The travel drive of a rail trolley is a worm reducer pushed onto the wheel's shaft. This part stops the reducer from turning round the shaft, and also fixes its position along it. Positions are from the shaft's axis.

- The reducer's face toward the trolley has a round spigot, 70 mm across and 2.5 mm high, and four M8 threads, 12 mm deep, at 45° on an 85 mm circle.
- The trolley has a boss 24 mm across with an M10 thread, 105 mm along the track and 36 mm below the axis. Its length will be cut to suit this part.
- A bearing housing 98 mm across sits on the trolley round the same axis.
- The reducer gives up to 107 N m, and the weight of its motor adds 22 N m.
- Damp, corrosive air.
- 20 a year.

Reducer face and boss can lie in parallel planes, so a flat plate is enough. It is laser-cut from 6 mm S235, drilled and painted.

A disc 111 mm across covers the bolt circle with 13 mm outside it. Its 70.5 mm hole drops over the spigot, which centres it, and four 9 mm holes take the M8 screws. From the disc a tongue 32 mm wide runs to the boss and ends round an 11 mm hole. It is wider than the 24 mm boss, so the boss bears fully.

The hole is √(105² + 36²) = 111 mm from the axis. The bolt therefore carries 129 N m / 0.111 m = 1.16 kN. Where the tongue leaves the disc, 55 mm from the bolt, it bends in its own plane: 64 N m / (6 × 32² / 6 mm³) = 63 MPa.

Bolted flat at both ends, the plate also holds the reducer along the shaft.

The model, in CadQuery:

```python
"""Torque arm."""

import math
import cadquery as cq

SIDES = (-1, 1)
CLEAR = {3: 3.4, 4: 4.5, 5: 5.5, 6: 6.6, 8: 9, 10: 11, 12: 13.5, 16: 18}
WORM_PCD = 85
WORM_SPIGOT = 70
TORQUE_T, TORQUE_EYE = 6, (-105, -36)


def grid(across, along):
    return [(i * across / 2, j * along / 2) for i in SIDES for j in SIDES]


def ring(pcd):
    return grid(pcd / math.sqrt(2), pcd / math.sqrt(2))


reach = math.hypot(*TORQUE_EYE)
angle = math.degrees(math.atan2(TORQUE_EYE[1], TORQUE_EYE[0]))

link = (
    cq.Workplane("XY")
    .center(TORQUE_EYE[0] / 2, TORQUE_EYE[1] / 2)
    .slot2D(reach + 32, 32, angle)
    .extrude(TORQUE_T)
)

arm = (
    cq.Workplane("XY")
    .circle(WORM_PCD / 2 + 13)
    .extrude(TORQUE_T)
    .union(link)
    .faces(">Z")
    .workplane(origin=(0, 0, 0))
    .hole(WORM_SPIGOT + 0.5)
    .pushPoints([TORQUE_EYE])
    .hole(CLEAR[10])
    .pushPoints(ring(WORM_PCD))
    .hole(CLEAR[8])
)

result = arm
```
